The left forearm of a toy robot is a hollow shell in two halves, fixed at the elbow. This is the outer one. Its joint plane is Z = 0, with X up, Y toward the hand and Z outward, from the elbow end (mm).

- The upper arm enters at 131° to the forearm and fills Z −6.4 to 8.4. A cross hole runs through it at (1.6, 6.6), 7.2 along the upper arm and 5.6 across. The elbow must not turn on it.
- Torque there: about 65 mN·m, when a child turns the arm until the shoulder slips.
- The inner half has seats for 2.3 mm screws at (1.6, 6.6), Z −6.6, and at (−8, 34), Z −4; it brings a 0.6 high lip along the forearm's seam.
- A black pod sits on the back of the hand. Its screw boss ends at (−3.5, 65), Z 6.1, and the screw comes from inside.
- No screws may show outside. Falls from a table. 100,000 a year.

The elbow decides this half. A rectangular boss, 5.4 × 7 mm, passes right through the upper arm and ends at the inner half's screw seat. It locks the angle by its shape: between its rounded corners a 7 mm side bears over 5.4 mm, and 65 N·mm over that is only about 12 N. A tapered nose finds the hole in assembly, and the screw runs in its middle.

Such a long boss would break out of a thin wall, so it stands on a cross of ribs that carries the torque into the shell. The upper arm rests on those ribs. A pad inside the forearm's end stands some 0.2 mm clear of it, and catches it only if the boss gives.

The shell is moulded in ABS, 1.3 mm thick, with a rebate for the inner half's lip. A second, round boss stands at (−8, 34).

On the back of the hand a flat land, 7 mm across, meets the pod's boss at Z 6.1. A 2.6 mm hole lets its screw through from inside, before the halves are closed. Raised cuff, plate and guard are part of the same moulding.

The model, in CadQuery:

```python
"""Forearm outer."""

import math
import cadquery as cq

WALL = 1.3
DRAFT = 1.5
PIN_DRAFT = 0.6
LEAD_IN = 0.3
BORE_DEEP = 12  # of a boss
LIP = 0.6  # stepped lip in each seam
SEAM_PLAY = 0.1
REACH = 1.3  # how far a hollow runs past its parting
BURIED = 0.85  # ribs and bosses end this far under the skin
PLAY = 0.15  # round trapped pieces
PILOT_D = 1.84
CLEAR_D = 2.6
BOSS_D = 4.6
SHOULDER_Z = 170
DOME_DROP = 3.5  # the upper arm's dome lies this far under the shoulder's axis
ARM_LEAN = 22.5
ELBOW_X = 72.5
ELBOW_R = 7.4
ELBOW_DEEP = 6.8
ELBOW_PIN = 25.5  # down the upper arm: a forearm's screw boss passes through it
ELBOW_KEY = (5.4, 7)
ELBOW_RIB = 24  # reach of the ribs at its root
FOREARM_AT = (71.5, -3, 143.5)
FOREARM_PITCH = 18.5
FOREARM = ((0, -7, 7, 7, 8, 2), (4, -11, 11, 11, 12, 2), (14, -14.5, 15.5, 15, 15.5, 2), (33, -17.5, 19.5, 17.5, 18, 2.1), (47, -16.5, 18, 16, 16, 2.1), (59, -14.5, 14.5, 14, 12, 2.1))
FIST = ((55, -12, 11.5, 11.5, 8, 3), (63, -13, 11.5, 14, 5.5, 3.5), (71, -13.5, 11, 16.5, 3.4, 4.5), (77, -13.2, 10.5, 14.5, 3, 4.5), (81, -12, 9.5, 9, 3, 4.5))
FOREARM_CUFF = ((-24, 12), (9, 12), (7, 20), (12, 28), (-24, 28))
FOREARM_PLATE = ((16.6, 31), (24, 31), (24, 43), (16, 43))
FOREARM_GUARD = ((14, 46), (24, 46), (24, 57), (12, 57))
ELBOW_HEEL = ((-14, -1), (0.5, -1), (0.5, 1.5), (-4.5, 5.5), (-14, 5.5))  # a pad inside its end, which the elbow socket cuts back clear of the upper arm
FOREARM_SCREW = (-8, 34, -4)
POD_SCREW = (-3.5, 65)


def blended(rows, count=240):
    """Many rows on curves that pass through the given ones and never overshoot them."""
    steps = [math.hypot(b[0] - a[0], max(abs(v - u) for u, v in zip(a[1:4], b[1:4]))) for a, b in zip(rows, rows[1:])]
    rates = [[(v - u) / h for u, v in zip(a, b)] for a, b, h in zip(rows, rows[1:], steps)]
    slopes = [rates[0], *([2 * p * q / (p + q) if p * q > 0 else 0 for p, q in zip(a, b)] for a, b in zip(rates, rates[1:])), rates[-1]]
    out = []
    for i in range(count):
        s, k = i * sum(steps) / (count - 1), 0
        while k < len(steps) - 1 and s > steps[k]:
            s, k = s - steps[k], k + 1
        t, h = s / steps[k], steps[k]
        out.append([(1 + 2 * t) * (1 - t) ** 2 * a + t * (1 - t) ** 2 * h * p + t * t * (3 - 2 * t) * b + t * t * (t - 1) * h * q
                    for a, b, p, q in zip(rows[k], rows[k + 1], slopes[k], slopes[k + 1])])
    return out


def between(rows, marks, mark):
    """The row at a mark, on the straight line between its two neighbours."""
    k = min(max(sum(m <= mark for m in marks) - 1, 0), len(rows) - 2)
    t = min(max((mark - marks[k]) / (marks[k + 1] - marks[k]), 0), 1)
    return [u + (v - u) * t for u, v in zip(rows[k], rows[k + 1])]


def running(steps):
    """The running total of some steps, from 0."""
    run = [0]
    for step in steps:
        run.append(run[-1] + step)
    return run


def sunk(rows, depth, opened):
    """The rows of the surface that lies depth under the given one, or over it if depth is negative."""
    marks, pick = [r[0] for r in rows], min if depth > 0 else max
    first = marks[0] + (-1 if "start" in opened else depth)
    last = marks[-1] - (-1 if "end" in opened else depth)
    out = []
    for i in range(160):
        s = first + (last - first) * (1 - math.cos(math.pi * i / 159)) / 2
        near = [(between(rows, marks, s + depth * math.sin(t * math.pi / 40)), depth * math.cos(t * math.pi / 40)) for t in range(-20, 21)
                if depth > 0 or opened or marks[0] - 1e-6 <= s + depth * math.sin(t * math.pi / 40) <= marks[-1] + 1e-6]
        out.append([s, -pick(-r[1] - d for r, d in near), pick(r[2] - d for r, d in near), pick(r[3] - d for r, d in near), between(rows, marks, s)[4]])
    return out


def arch(row, base, lean, tilt):
    """Half a superellipse that stands on the plane Z = base; it leans in by lean, and its plane by tilt, for draft."""
    s, a0, a1, high, n = row
    middle, half, high = (a0 + a1) / 2, (a1 - a0) / 2, high - base
    lean = min(lean * high, 0.5 * half)
    fine = []
    for k in range(201):
        turn = k * math.pi / 200
        rise = math.sin(turn) ** (2 / n) if 0 < k < 200 else 0
        fine.append((middle + (half - lean * rise) * math.copysign(abs(math.cos(turn)) ** (2 / n), math.cos(turn)), high * rise))
    run = running(math.dist(p, q) for p, q in zip(fine, fine[1:]))
    spots = [between(fine, run, run[-1] * k / 12) for k in range(13)]
    ways = [cq.Vector(-lean, way * high * tilt, way * high).normalized() * (run[-1] / 12) for way in (1, -1)]
    return cq.Edge.makeSpline([cq.Vector(a, s + tilt * (z + base), z + base) for a, z in spots], tangents=ways, parameters=list(range(13)), scale=False)


def flat_face(*edges):
    return cq.Face.makeFromWires(cq.Wire.assembleEdges(edges))


def closed(faces):
    return cq.Solid.makeSolid(cq.Shell.makeShell(faces)).fix()


def form(rows, depth=0, opened=(), base=None):
    """The upper half of a sculpted body, lofted through rows (place, from, to across it, below, above the parting, fullness).
    With a depth: the surface so far under the skin, which reaches past the parting and past the opened ends; a negative depth stands proud."""
    fine = blended([(r[0], r[1], r[2], r[4], r[5]) for r in rows])
    fine = sunk(fine, depth, opened) if depth else fine
    base = base if base is not None else -REACH if depth > 0 else 0
    run = running(math.hypot(b[0] - a[0], max(abs(v - u) for u, v in zip(a[1:4], b[1:4]))) for a, b in zip(fine, fine[1:]))
    count = min(max(round(run[-1] / 4), 14), 30)
    picked = [between(fine, run, run[-1] * k / (count - 1)) for k in range(count)]
    slope, arches = math.tan(math.radians(DRAFT)), []
    for k, row in enumerate(picked):
        a, b = picked[max(k - 1, 0)], picked[min(k + 1, count - 1)]
        steep = min(math.hypot(1, max(abs(b[1] - a[1]), abs(b[2] - a[2])) / (b[0] - a[0])), 4)
        tilt = slope * (1 - 2 * (row[0] - picked[0][0]) / (picked[-1][0] - picked[0][0]))
        arches.append(cq.Wire.assembleEdges([arch(row, base, slope * steep, tilt)]))
    skin = next(f for f in cq.Solid.makeLoft(arches).Faces() if f.geomType() == "BSPLINE")
    for k in range(1, 20):  # even spans along the skin
        skin._geomAdaptor().InsertVKnot(k / 20 + 0.003, 1, 1e-9)
    edges = sorted(skin.Edges(), key=lambda e: abs(e.positionAt(0.5).z - base))
    chords = [cq.Edge.makeLine(e.positionAt(0), e.positionAt(1)) for e in edges[2:]]
    ends = [flat_face(e, c) for e, c in zip(edges[2:], chords)]
    return cq.Workplane(obj=closed([skin, flat_face(*edges[:2], *chords), *ends]))


def outline(points, z, grow):
    """The corners of a polygon at height z, moved outward by grow."""
    spots = [cq.Vector(x, y, z) for x, y in points]
    ways = [(b - a).normalized() for a, b in zip(spots, spots[1:] + spots[:1])]
    out = [cq.Vector(w.y, -w.x, 0) for w in ways]
    return [p + (out[k - 1] + out[k]) * (grow / (1 + out[k - 1].dot(out[k]))) for k, p in enumerate(spots)]


def prism(points, z0, z1, radius=0, grow=0, draft=DRAFT, level=None):
    """A polygon drawn from z0 to z1, narrowing by the draft; it has its given size at z0, or at level."""
    slope = math.tan(math.radians(draft)) * math.copysign(1, z1 - z0)
    low, high = (outline(points, z, grow - slope * (z - (z0 if level is None else level))) for z in (z0, z1))
    sides = zip(low, low[1:] + low[:1], high[1:] + high[:1], high)
    faces = [cq.Face.makeFromWires(cq.Wire.makePolygon(list(corners), close=True)) for corners in (low, high, *sides)]
    body = cq.Workplane(obj=closed(faces))
    return body.edges("not #Z").fillet(radius) if radius else body


def box(x0, x1, y0, y1):
    return ((x0, y0), (x1, y0), (x1, y1), (x0, y1))


def post(x, y, d, z0, z1, draft=PIN_DRAFT):
    """A round post, d across at z1 and wider by the draft at z0."""
    wide = d / 2 + abs(z1 - z0) * math.tan(math.radians(draft))
    return cq.Workplane(obj=cq.Solid.makeCone(wide, d / 2, abs(z1 - z0), cq.Vector(x, y, z0), cq.Vector(0, 0, z1 - z0)))


def relief(rows, high, patches):
    """Raised panels: what the patches cover of a body, high above its skin."""
    return form(rows, -high).intersect(patches)


def rebate(rows):
    """The outline of a body on its parting, inside the skin, drawn across the seam to take the other half's lip."""
    flat = form(rows, WALL / 2 - SEAM_PLAY / 2, base=0).faces("|Z").val()
    return cq.Workplane(obj=cq.Solid.extrudeLinear(flat.translate(cq.Vector(0, 0, -0.5)), cq.Vector(0, 0, LIP + SEAM_PLAY + 0.5)))


def within(inside, features):
    """Ribs and bosses, cut off where they are buried in the wall."""
    beyond = cq.Workplane("XY", origin=(-250, -200, 0.3)).box(500, 500, 80, centered=False).cut(inside, clean=False)
    return features.cut(beyond)


def rib(x0, x1, y0, y1, top, root=45):
    """A rib of that size at its top, which thickens toward the wall."""
    return prism(box(x0, x1, y0, y1), root, top, draft=PIN_DRAFT, level=top)


def bore(x, y, d, level, deep=BORE_DEEP):
    """A blind hole with a lead-in, d across at its mouth on that level, which narrows upward."""
    profile = [(0, -0.5), (d / 2 + LEAD_IN + 0.5, -0.5), (d / 2, LEAD_IN), (d / 2 - deep * math.tan(math.radians(PIN_DRAFT)), deep), (0, deep)]
    return cq.Workplane("XZ", origin=(x, y, level)).polyline(profile).close().revolve(360, (0, 0), (0, 1))


def boss(x, y, level):
    """A screw boss that stands from the wall to the level of the joint."""
    return post(x, y, BOSS_D, 45, level).cut(bore(x, y, PILOT_D, level))


def forearm_frame():
    tip = math.radians(FOREARM_PITCH)
    return cq.Plane(FOREARM_AT, (0, -math.sin(tip), math.cos(tip)), (1, 0, 0))


def upper_arm_frame():
    lean = math.radians(ARM_LEAN)
    return cq.Plane((0, 0, SHOULDER_Z - DOME_DROP), (1, 0, 0), (0, -math.cos(lean), math.sin(lean)))


def elbow():
    """Where the upper arm's cross hole lies in the forearm, and how far the upper arm lies off the forearm's parting."""
    return forearm_frame().toLocalCoords(upper_arm_frame().toWorldCoords((ELBOW_X, -ELBOW_PIN, 0)))


def along_upper_arm(body):
    """From the cross hole, with Y up the upper arm, into the forearm."""
    spot = elbow()
    return body.rotate((0, 0, 0), (0, 0, 1), -ARM_LEAN - FOREARM_PITCH - 90).translate((spot.x, spot.y, 0))


def elbow_socket():
    spot = elbow()
    deep = lambda more: max(ELBOW_R + more + spot.z, 3)
    r, full = ELBOW_DEEP + PLAY + 0.25, 3 + 0.4 * max(spot.z, 0)
    rows = ((ELBOW_PIN - 32.3, -r + 1, r - 1, 0, deep(-0.5), full), (-3, -r, r, 0, deep(0.3), full), (6, -r, r, 0, deep(0.4), full), (22, -r - 1.1, r + 1.1, 0, deep(0.4), full))
    return along_upper_arm(form(rows, base=-2))


def elbow_boss(level):
    """A rectangular boss through the upper arm, on a cross of ribs that carries its torque into the shell and on which the upper arm rests."""
    section, nose = box(-ELBOW_KEY[0] / 2, ELBOW_KEY[0] / 2, -ELBOW_KEY[1] / 2, ELBOW_KEY[1] / 2), level + 1.2
    seat = elbow().z + ELBOW_R + 0.05
    key = (
        prism(section, 30, nose, 0.8, draft=PIN_DRAFT, level=ELBOW_R)
        .union(prism(section, nose + 0.1, level, 0.8, -0.2, 25))
        .union(rib(-WALL / 2, WALL / 2, -ELBOW_RIB, 6, seat, 29))
        .union(rib(-ELBOW_RIB, ELBOW_RIB, -2 * WALL, -WALL, seat + 0.2, 28))
        .cut(bore(0, 0, PILOT_D, level, 13))
    )
    return along_upper_arm(key)


def forearm_inside(depth):
    return form(FOREARM, depth).union(form(FIST, depth, opened=("start",)), clean=False)


def patch(points):
    return prism(points, -1, 30, 1, draft=2, level=12)


pod_land = FIST[1][4] + 0.6  # the level of the flat on the back of the hand that takes the pod's boss
elbow_level = elbow().z - (ELBOW_R + 0.2)  # the first screw's boss passes through the upper arm
buried = forearm_inside(BURIED)

shell = form(FOREARM).union(form(FIST))
shell = shell.union(relief(FOREARM, 0.7, patch(FOREARM_GUARD).union(patch(FOREARM_CUFF))))
shell = shell.union(relief(FOREARM, 1.2, patch(FOREARM_PLATE)))
shell = shell.cut(forearm_inside(WALL))
shell = shell.cut(rebate(FOREARM).cut(prism(box(-30, 30, 52.2, 70), -3, 3, draft=0)))

shell = shell.union(post(*POD_SCREW, 7, pod_land - 3.2, pod_land))
shell = shell.cut(cq.Workplane("XY").center(*POD_SCREW).circle(CLEAR_D / 2).extrude(10))

shell = shell.union(within(buried, prism(ELBOW_HEEL, 20, LIP + 0.2, draft=PIN_DRAFT, level=0)))
shell = shell.cut(elbow_socket())
shell = shell.union(within(buried, elbow_boss(elbow_level).union(boss(*FOREARM_SCREW))))

result = shell
```
